Design the axle that carries and drives one wheel of a robot vacuum cleaner. All positions are along its axis, from the hub's free end. The plastic wheel hub takes 0 to 7.7 mm and will be moulded to suit the axle; it must not slip, and must come off for repair. Two 685 ball bearings (5 × 11 × 5 mm) sit at 9.3 to 14.3 and 21.2 to 26.2 mm. Between them a plastic gear with a 4.96 mm bore, 6.8 mm long, is pressed on and brings in the torque. There is room from −3.8 to 29 mm. At worst the whole robot, 26 N, stands on this wheel at 4.3 mm, and the drive gives 0.45 N·m. It turns at 88 rpm, among hair and damp dust. 200,000 are needed a year.

The bearings set 5 mm, and that is ample: 26 N at 7.5 mm from the first bearing's middle is 195 N·mm, or 16 MPa in a section modulus of 12.3 mm³. The torque of 450 N·mm adds 18 MPa of shear in the round section, and about 35 MPa where the flats thin it; 303 yields in shear at about 110 MPa. So I keep one diameter from end to end, 28.6 mm long, and turn it from bar. Stainless 303 cuts freely and stands damp dust.

Two milled flats, 3.5 mm apart, drive the hub. They stop at 7.7 mm, and the step that they leave is the hub's shoulder. At 0.45 N·m, the pressure on the plastic rises toward their edges, to 3 × 450 / (2 × 7.7 × 1.79²) = 27 MPa. At the free end a groove, 3.2 mm in diameter and 0.7 mm wide, takes a retaining clip, so the wheel can be pulled off for repair.

The bearing seats are ground to 5.004 mm, a light interference. The gear's seat gets a fine knurl during turning. Both ends have 0.4 mm chamfers that lead the bearings on. They don't lead the hub onto the flats, which lie 1.75 mm from the axis, inside the chamfer's end at 2.1 mm. So the hub's bore must be moulded with a 0.2 mm lead-in at the end that goes on first; that leaves 7.5 mm of grip, and raises the 27 MPa to 28 MPa.

The model, in FreeCAD:

```python
"""Axle. z = 0 is its own free end, 2.4 mm beyond the hub's. The constants give places from the robot's middle, where the hub's free end is at 100. The knurl isn't drawn."""

import FreeCAD as App
import Part
from FreeCAD import Vector

AXLE_D, AXLE_FLAT, AXLE_END, AXLE_SHOULDER, AXLE_CLIP = 5.0, 1.75, 97.6, 107.7, 99.3  # two flats drive the hub
AXLE_BEARING, AXLE_BEARINGS, AXLE_FIT = (5.0, 11.0, 5.0), (109.3, 121.2), 0.004  # 685 on seats ground to k5
CLIP_GROOVE = 3.2
CLIP_ROOM = 0.7


def spin(points):
    """A profile of (radius, height) revolved about the z axis."""
    corners = [Vector(r, 0, z) for r, z in points]
    section = Part.Face(Part.makePolygon(corners + corners[:1]))
    return section.revolve(Vector(0, 0, 0), Vector(0, 0, 1), 360)


AXLE_LENGTH, AXLE_LEAD = AXLE_BEARINGS[1] + AXLE_BEARING[2] - AXLE_END, 0.4


def axle_profile():
    r, groove = (AXLE_D + AXLE_FIT) / 2, AXLE_CLIP - AXLE_END
    return [(0, 0), (r - AXLE_LEAD, 0), (r, AXLE_LEAD), (r, groove), (CLIP_GROOVE / 2, groove), (CLIP_GROOVE / 2, groove + CLIP_ROOM), (r, groove + CLIP_ROOM),
            (r, AXLE_LENGTH - AXLE_LEAD), (r - AXLE_LEAD, AXLE_LENGTH), (0, AXLE_LENGTH)]


axle = spin(axle_profile())
for x in (-AXLE_FLAT - 2, AXLE_FLAT):
    axle = axle.cut(Part.makeBox(2, 2 * AXLE_D, AXLE_SHOULDER - AXLE_END, Vector(x, -AXLE_D, 0)))

result = axle
Part.show(result)
```
